A servo's motor drives its gearbox through this pinion. Heights are measured from the motor's front face.

- Shaft: steel, plain, 1.5 mm across, ending at z 4.0. The motor's boss stands up to z 1.2.
- Driven wheel: brass, 51 teeth, module 0.3, shift -0.4, axis 9 mm away, teeth from z 2.75 to 3.65. The ratio is 5.67.
- The motor is pushed into place with the pinion already fitted, through a round room that narrows to 4.5 mm.
- The load is only 7 mN m at stall, but the speed is 18,000 rpm and the direction changes all the time. The pinion must never slip or creep.
- 50,000 a year, fitted with a hand press.

Nine teeth give the ratio. The tooth form is shifted outward by 0.4 module, which thickens the roots and gives 3.49 mm across the tips, so the pinion passes the 4.5 mm opening.

The wheel needs only 0.9 mm of face, but I make the pinion 2.5 mm long for grip. It ends flush with the shaft, which gives the press a plain stop, and stays 0.3 mm clear of the boss.

The shaft has no flat, so the bore alone must hold. It is sized by a broach to 1.475 mm, 0.025 under the shaft, so that some grip remains when both sizes stray. The wall under the teeth is only 0.36 mm and is stretched by 0.025 / 1.5 = 1.7 %, so it yields a little; first parts need a press and slip test.

Free-cutting steel suits turning and drilling from rod. The teeth are hobbed last, located on the finished bore, so they run true.

The model, in build123d:

```python
"""Motor pinion. Here z = 0 is the end flush with the shaft's end, 4.0 from the motor's face, and z runs toward the motor; the chamfered end of the bore goes on to the shaft first."""

import math
from build123d import *

MESH_1 = (0.3, 9, 51, 0.4, 0.035)
PRESSURE_ANGLE = 20
TIP_CUT = 0.025  # off the tips of the teeth
GEAR_CHAMFER = 0.1
MOTOR_PINION_H, MOTOR_PINION_GRIP = 2.5, 0.025  # pressed on flush with the shaft's end
MOTOR_SHAFT_D = 1.5


def level(z, down=False):
    """A sketch plane at that height, facing up or down."""
    return Plane((0, 0, z), x_dir=(1, 0, 0), z_dir=(0, 0, -1 if down else 1))


def turned(points, mode=Mode.ADD):
    """A half section of (diameter, z), revolved about z."""
    with BuildSketch(Plane.XZ) as half:
        Polygon(*[(d / 2, z) for d, z in points], align=None)
    revolve(half.sketch, Axis.Z, mode=mode)


def pinion_of(mesh):
    return mesh[0], mesh[1], mesh[3], mesh[4]


def tip_d(module, teeth, shift, _):
    return module * (teeth + 2 + 2 * shift) - 2 * TIP_CUT


def half_tooth(module, teeth, shift, backlash, r):
    """Half the angle that an involute tooth spans at radius r."""
    pressure, pitch_r = math.radians(PRESSURE_ANGLE), module * teeth / 2
    involute = lambda radius: math.tan(a := math.acos(min(pitch_r * math.cos(pressure) / radius, 1))) - a
    tooth = module * (math.pi / 2 + 2 * shift * math.tan(pressure)) - backlash
    return tooth / (2 * pitch_r) + involute(pitch_r) - involute(r)


def cut_teeth(module, teeth, shift, backlash, z0, z1):
    """Involute tooth gaps from z0 to z1; a tooth points along +x."""
    root_r, out_r = module * (teeth / 2 + shift - 1.25), tip_d(module, teeth, shift, backlash) / 2 + 0.02
    half_gap = lambda r: math.pi / teeth - half_tooth(module, teeth, shift, backlash, r)
    polar = lambda r, side: (r * math.cos(half_gap(r)), side * r * math.sin(half_gap(r)))
    foot_r = root_r + module / 4
    radii = [foot_r + (out_r - foot_r) * k / 5 for k in range(6)]
    with BuildSketch() as gap:
        with BuildLine():
            for side in (1, -1):
                Spline([polar(r, side) for r in radii])
            ThreePointArc(polar(foot_r, 1), (root_r, 0), polar(foot_r, -1))
            Polyline(polar(out_r, 1), (out_r + module, 0), polar(out_r, -1))
        make_face()
    with BuildSketch(level(z0)) as gaps:
        with PolarLocations(0, teeth, start_angle=180 / teeth):
            add(gap.sketch)
    extrude(gaps.sketch, z1 - z0, dir=(0, 0, 1), mode=Mode.SUBTRACT)


def disc_outline(d, height):
    c = GEAR_CHAMFER
    return [(d - 2 * c, 0), (d, c), (d, height - c), (d - 2 * c, height)]


bore_d = MOTOR_SHAFT_D - MOTOR_PINION_GRIP
with BuildPart() as gear:
    turned([(bore_d, 0), *disc_outline(tip_d(*pinion_of(MESH_1)), MOTOR_PINION_H), (bore_d + 2 * GEAR_CHAMFER, MOTOR_PINION_H), (bore_d, MOTOR_PINION_H - GEAR_CHAMFER)])
    cut_teeth(*pinion_of(MESH_1), 0, MOTOR_PINION_H)

result = gear.part
```
